Requirements for the lid of a greased robot gear. It shuts the gear's front and holds the cable tube that runs through the middle.

1. It sits in a recess of the gear's steel output ring: 87 across, 2 deep, with a ledge 2.7 wide. Depths count from the output face.
2. A link is bolted flat on that face, so nothing may stand proud.
3. The steel tube is 34.9 across outside and 32 inside. It is pressed in from behind, must stop at a set depth, and is 106 long with only a loose guide at its tail.
4. Behind the lid, parts spin at 3,430 rpm: a ring and screw heads from 3 deep, down to a radius of 21.7, and inside that radius a flat face at 6.
5. Grease must not get out, and there is no room for a gasket.
6. Cables slide through the middle, in a PTFE liner with a wall of 0.5. It sits tight in the tube and runs on through the lid, to 0.1 below the output face.
7. Yearly need: 400.

I turn the lid from steel tube. Steel expands with the ring round it and the cable tube inside it, so both joints keep their fit as the gear warms up. Phosphating protects it and gives the adhesive a key.

The plate is 1.9 mm thick in a recess of 2, so it lies 0.1 mm below the output face. It is 86.96 mm across, which leaves 0.02 mm all round for a bonded joint. The bond seals the grease in and needs no gasket.

A plate that thin can't hold a long tube straight, so a hub 40 mm across reaches 3 mm further back. It ends at a depth of 5, 1 mm short of the spinning face, and passes inside the screw heads with 1.7 mm to spare. The bore is 34.86 mm, for 0.04 of press on the diameter, over 4 mm of length.

The tube stops on a shoulder 1 mm below the face. The hole there is 32 mm, level with the tube's bore, so the liner runs straight through. Its 0.6 mm chamfer keeps the steel edge back from the cables where the liner ends.

The part in build123d (millimetres):

```python
"""Medium duct lid; the duct is the cable tube. The output face lies at z = 42, and z points out of the gear, so a depth counts down from 42."""

import math
from types import SimpleNamespace as Sizes
from build123d import *

HEAD = {2.5: 4.5, 3: 5.5, 4: 7, 5: 8.5, 6: 10, 8: 13}  # ISO 4762
PLAY = 0.02
WAVE_DROP = 8.5
PRELOAD_ROOM = 1.5
SEAL_FLOOR = 1
TAIL_STEP = 2.5
RETAINER_W = 5.5
RETAINER_NIP = 0.2
RETAINER_BOLTS = 6
CAP_HEIGHT = 10
ENCODER_OUTLET = (19, 7)
DISC_GAP = 6
ENCODER_PLUG = (8, -11.5)
SOCKET_WALL = 1.5
EARTH_RUN = 20  # from an actuator's earth screw to the motor's lead
DUCT_WALL = 1.5
DUCT_GROUND = 0.05
DUCT_PRESS = 0.02
LID_RECESS, LID_SUNK, LID_HUB, LID_SHOULDER = 2, 0.1, (2.5, 3), 1  # the hub's wall, and its length under the recess


def connector(pitch):
    """An in-line connector of 2 x 3 poles: the socket's section and half length; the plug's nose is as long as its grip."""
    return Sizes(pitch=pitch, w=3 * pitch + 2 * SOCKET_WALL, h=2 * pitch + 2 * SOCKET_WALL, half=3 * pitch, nose=2.5 * pitch)


def actuator(name, **sizes):
    a = Sizes(name=name, **sizes)
    a.stack_top = -a.wall - 1 - a.winding
    a.frame_end = a.stack_top - a.stack - a.winding - 1
    a.core = a.frame_end - a.brake  # the back of the brake
    a.rear = a.core - CAP_HEIGHT
    a.lip = -a.wall  # the rear bearing's back
    a.spring_z = a.lip + a.bearing_w
    a.seal_z = a.spring_z + PRELOAD_ROOM + SEAL_FLOOR
    a.front_z = a.seal_z + a.seal_w + 2  # the front bearing's back
    a.clip_z = a.front_z + a.bearing_w
    a.hub_r, a.hub_end = a.bearing_r + RETAINER_W, a.clip_z - RETAINER_NIP
    a.retainer_bolts = [polar(a.bearing_r + RETAINER_W / 2, 360 * (k + 0.5) / RETAINER_BOLTS) for k in range(RETAINER_BOLTS)]
    a.shaft_end = a.length - WAVE_DROP
    a.brake_hub = a.frame_end - a.brake / 2
    a.disc_hub = a.brake_hub - 0.5
    a.brake_bolt_r = (a.stator_r + a.body_r) / 2
    a.lining_r = a.lead_r - a.lead_slot / 2 - 2
    a.magnet_r = a.gap_r - a.gap
    a.yoke_r = a.magnet_r - a.magnet
    a.tail_r = a.shaft_r - TAIL_STEP
    a.disc_r = a.shaft_r + 9.5
    a.duct_r = a.bore_r - 1
    a.lid_r = a.eye_r + 3.5
    a.lead_at, a.outlet_at = polar(a.lead_r, a.lead_turn), (ENCODER_OUTLET[0], -a.disc_r - ENCODER_PLUG[0])
    a.earth_at = polar(a.lead_r, a.lead_turn - math.degrees(EARTH_RUN / a.lead_r))
    a.keyway_r = a.tail_r + a.key - a.key_depth + 0.2  # the floor of a hub's keyway
    a.set_screw_z = a.core - DISC_GAP / 2
    a.key_z = a.brake_hub + 1 + a.key_length / 2
    a.spot_r = a.out_bolt_r + HEAD[a.out_bolt] / 2 + 2  # the machined ring under the output screws
    return a


def polar(radius, angle):
    return radius * math.cos(math.radians(angle)), radius * math.sin(math.radians(angle))


MEDIUM = actuator(  # axes 3 and 4, on a size 32 strain wave gear
    "Medium", frame="cast iron", gear=32, ratio=120, rated=178, peak=459, moment=580, motor_nm=3, brake_nm=5,
    gear_r=71, ring=30, length=42, bolt_r=66, bolt=5, bolt_length=50, flex_r=40.5, spigot_r=57,
    out_r=55, out_bolt_r=50, out_bolt=5, out_bolt_length=20, floor=10, eye_r=40, dowel=5, dowel_length=16,
    body_r=61, flange=10, wall=7, seat=17,
    bore_r=18.5, shaft_r=25, bearing=6810, bearing_r=32.5, bearing_w=7, seal_r=31, seal_w=7, rear_bearing=6809, rear_r=29, collar_r=28.5, wave_bolt_r=24.5,
    spring=(0.5, 3.4, 4), preload=110, duct_seal_r=21, end_r=21, shim_r=26, lead=4.5, copper=0.5, lead_slot=6, lead_turn=60,
    stator_r=54, gap_r=39, gap=0.5, magnet=3.5, stack=16, winding=5.5, key=4, key_depth=2.5, key_length=22,
    brake=18, brake_bolt_length=20, lead_r=48, connector=connector(3.5), amps=12, bundle=7.5, bush_r=12, saddle_r=12.5, saddle_at=125,
    grams=Sizes(housing=1250, output=760, wave=260, stack=480, windings=330, magnets=100, core=700, coil=130, armature=140, lining=40, hub=60))


def profile(points, axis=Axis.Z):
    """The half section of a round body, from (radius, height) points."""
    return Face(Wire.make_polygon([(0, r, h) if axis == Axis.Z else (0, h, r) for r, h in points]))


a = MEDIUM

c, inner, bore, rim = 0.3, a.duct_r - DUCT_WALL, a.duct_r - DUCT_GROUND - DUCT_PRESS, a.lid_r - PLAY
top, under, shoulder = a.length - LID_SUNK, a.length - LID_RECESS, a.length - LID_SHOULDER
hub, low = a.duct_r + LID_HUB[0], under - LID_HUB[1]
with BuildPart() as lid:
    revolve(profile([(inner, shoulder), (inner, top - 0.6), (inner + 0.6, top), (rim, top), (rim, under + c), (rim - c, under),
                     (hub, under), (hub, low), (bore + c, low), (bore, low + c), (bore, shoulder)]), Axis.Z)

result = lid.part
```
